A part on the back of a beading machine's head closes the gear hood's front end, so that no hand reaches the gears.

(y, height above the deck), in mm:
- Hood: 2 mm sheet, lowered over the part; outside 460 wide up to 440, then sloping to 150 at 562.
- Head: M6 threads at y = ±67.5, heights 55, 235 and 547.
- Lower shaft's bearing sleeve, 90 across, at (0, 343); it slides lengthwise.
- Upper shaft's bearing flange, 95 across, at (0, 471); it rocks up and down by about 1 mm.
- Two guide rods at (±95, 395), whose 25 mm end stops travel through the plate.
- Hydraulic union M14 at (150, 455).
- Grease pipes, 10 across: two held by this part at (105, 295) and (105, 245); one held by a bearing further back, at (165, 305).
- 60 a year.

Everything that passes from head to gears crosses one plane, so a flat plate does the job. It is laser cut from 3 mm DC01, which places all its holes in one step, and powder coated.

Its outline stays 1 mm inside the hood's inner face, so that the coated hood drops over it without scraping.

The holes are kept close, because a gap is a way in for fingers:
- 96 mm round the sliding sleeve, 3 mm free all round.
- 102 mm round the rocking flange. Its 3.5 mm of room covers the movement of about 1 mm.
- 28 mm for the rods, as the 25 mm stops must pass too. Once a rod is pulled out, its hole needs a guard.

The two grease pipes that the plate holds get 10.2 mm holes, close enough to weld. The third is fixed to a bearing that this plate doesn't locate, so its hole is 14 mm.

Six 6.6 mm holes take the screws into the head.

The part in OpenSCAD (millimetres):

```openscad
// Hood front. Closes the hood against the back of the head.

$fn = 192;

BASE_W = 460;
Z_DECK = 555;
SHEET = 2;
Y_FACE = BASE_W / 2;
Z_TOP = 1117;
Z_CREASE = 995;
HOOD_R = 4;
BULKHEAD_T = 3;
Z_LOW = 898;
SHAFT_GAP = 128;
Z_UP = Z_LOW + SHAFT_GAP;
HEAD_W = 150;
SIDE_T = 15;
Y_SIDE = HEAD_W / 2;
Z_BULKHEAD_SCREWS = [610, 790, 1102];
FRONT_SEAT = 90;
REAR_FLANGE_D = 95;
GREASE_PIPE = 10;
GEAR_GREASE_AT = [105, 850];
WHEEL_GREASE_AT = [105, 800];
TAIL_GREASE_AT = [165, 860];
Y_ROD = 95;
Z_ROD = 950;
ROD_STOP_D = 25;
UNION_THREAD = 14;
UNION_AT = [150, 1010];
CLEAR_M6 = 6.6;
eps = 0.1;

// Round holes through the sheet, at (y, z) of the machine.
module holes(places, diameter) {
    for (p = places)
        translate([p[0], p[1] - Z_DECK, -eps])
            cylinder(d = diameter, h = BULKHEAD_T + 2 * eps);
}

// The hood's section, anticlockwise, that far inside its outer face.
function hood_corners(inset, bottom) =
    let (
        slope = atan2(Z_TOP - Z_CREASE, Y_FACE - Y_SIDE),
        crease = [Y_FACE - inset, Z_CREASE - inset * tan((90 - slope) / 2)],
        ridge = [Y_SIDE - inset * tan(slope / 2), Z_TOP - inset],
        half = [[Y_FACE - inset, bottom], crease, ridge]
    )
    [
        for (p = half) [p[0], p[1] - Z_DECK],
        for (i = [2 : -1 : 0]) [-half[i][0], half[i][1] - Z_DECK]
    ];

// The section with rounded creases and ridges, and a square bottom edge.
module hood_wall(inset, bottom) {
    r = HOOD_R + SHEET - inset;
    difference() {
        offset(r = r)
            polygon(hood_corners(inset + r, bottom - r));
        translate([-Y_FACE, bottom - Z_DECK - 3 * r])
            square([BASE_W, 3 * r]);
    }
}

BULKHEAD_SCREWS = [
    for (s = [-1, 1], z = Z_BULKHEAD_SCREWS) [s * (Y_SIDE - SIDE_T / 2), z]
];

difference() {
    linear_extrude(height = BULKHEAD_T)
        hood_wall(SHEET + 1, Z_DECK);
    holes([[0, Z_LOW]], FRONT_SEAT + 6);
    holes([[0, Z_UP]], REAR_FLANGE_D + 7);
    holes([for (s = [-1, 1]) [s * Y_ROD, Z_ROD]], ROD_STOP_D + 3);
    holes([UNION_AT], UNION_THREAD + 0.5);
    holes(BULKHEAD_SCREWS, CLEAR_M6);
    holes([GEAR_GREASE_AT, WHEEL_GREASE_AT], GREASE_PIPE + 0.2);
    holes([TAIL_GREASE_AT], GREASE_PIPE + 4);
}
```
